To tell a window robot that the glass has ended, a feeler at each corner slides on the pane and drops when it runs over the edge. Depths are from the glass. Free, its tip stands 3 mm beyond the glass; it must be able to move 4 mm inward. It slides in a 16.6 mm ring whose end, 10.5 mm deep, is its upper stop, and in a bore of about 18.7 to 18.9 mm with a floor 16 mm deep. A 6.4 mm coil spring stands on a face 18.3 mm deep and gives 0.7 to 1.4 N over a length of 17.3 to 13.3 mm. Below it, past a slot of 4.4 × 1.85 mm, a light beam crosses a 3 mm gap 22.1 mm deep: it must pass only while the feeler is on glass. Yearly: 120,000.

It rubs on glass all its life, so it is acetal, with a ball end of 14.5 mm that rides over grooves and edges.

A flange 18.5 mm across guides it in the bore and is its stop both ways: against the ring when free, on the floor after 4 mm. The ball is hollow, and the spring pushes on its ceiling.

A flag hangs from that ceiling through the spring and the slot, which also keeps the probe from turning. Free, the flag blocks the beam. Its window, 1.8 mm wide and 3.8 mm high, starts 1.3 mm above the beam, so light passes at 3 mm of travel and still does at 4 mm. A dead lamp then reads as an edge, the safe way round.

The tool parts under the flange, which leaves the ball without a seam. The gate sits on a flat cut 0.6 mm into the flange, so its stub can't scrape the bore. A side pin forms the window.

The model, in FreeCAD:

```python
"""Edge probe."""

import math

import FreeCAD as App
import Part
from FreeCAD import Vector

GLASS = 86  # the pane touches pad and belts here
DRAFT = 0.6
RING_BORE = 16.6
BALL_D = 14.5
PROBE_OUT = 3
POST_BORE = 19
PROBE_FLANGE = (74, 75.5)
PROBE_CEILING = 85
PROBE_GATE_X = POST_BORE / 2 - 0.85  # a flat on the flange sinks the gate's vestige clear of the bore
FLAG = (4.4, 1.85)
FLAG_WINDOW = (1.8, 1.3, 5.1)
CORNER_BOARD_Z = 60.9
CORNER_BOARD_T = 1
FORK_H = 4


def revolved(*points):
    """A half section (radius, z), revolved about Z."""
    corners = [Vector(r, 0, z) for r, z in points]
    half = Part.Face(Part.makePolygon(corners + corners[:1]))
    return half.revolve(Vector(0, 0, 0), Vector(0, 0, 1), 360)


def drafted(width, depth, root, end, draft=DRAFT):
    """A bar hanging from its root down to its end; its sides lean in by the draft."""
    lean = (root - end) * math.tan(math.radians(draft))
    x, y = width / 2, depth / 2
    # a wedge tapers along Y, so it is made lying down and then stood up
    bar = Part.makeWedge(-x + lean, end, -y + lean, -y, -x,
                         x - lean, root, y - lean, y, x)
    bar.rotate(Vector(0, 0, 0), Vector(1, 0, 0), 90)
    return bar


CORNER_BOARD_TOP = CORNER_BOARD_Z + CORNER_BOARD_T
BEAM_Z = CORNER_BOARD_TOP + FORK_H / 2


def flag_window(reach):
    """The window in the probe's flag, so far along the beam each way."""
    width, low, high = FLAG_WINDOW
    return Part.makeBox(width, 2 * reach, high - low, Vector(-width / 2, -reach, BEAM_Z + low))


top, (low, high) = GLASS + PROBE_OUT, PROBE_FLANGE
centre = top - BALL_D / 2

ball = Part.makeSphere(BALL_D / 2, Vector(0, 0, centre), Vector(0, 0, 1), 0, 90, 360)
body = revolved((0, centre), (BALL_D / 2, centre), (BALL_D / 2 + 0.02, centre - 0.4), (RING_BORE / 2 - 0.35, centre - 1.1), (RING_BORE / 2 - 0.25, high),
                (POST_BORE / 2 - 0.3, high), (POST_BORE / 2 - 0.25, low), (0, low))
probe = ball.fuse(body).removeSplitter()
probe = probe.cut(revolved((0, PROBE_CEILING), (4, PROBE_CEILING), (5.6, centre + 0.5), (6.2, centre - 2), (6.3, low), (0, low)))
probe = probe.cut(Part.makeBox(5, 2 * POST_BORE, 20, Vector(PROBE_GATE_X, -POST_BORE, low - 1)))

# the flag shuts the beam off, and its window lets it by only on glass
flag = drafted(FLAG[0], FLAG[1], PROBE_CEILING, BEAM_Z - 1)
flag = flag.cut(flag_window(FLAG[1]))
probe = probe.fuse(flag).removeSplitter()

result = probe
Part.show(result)
```
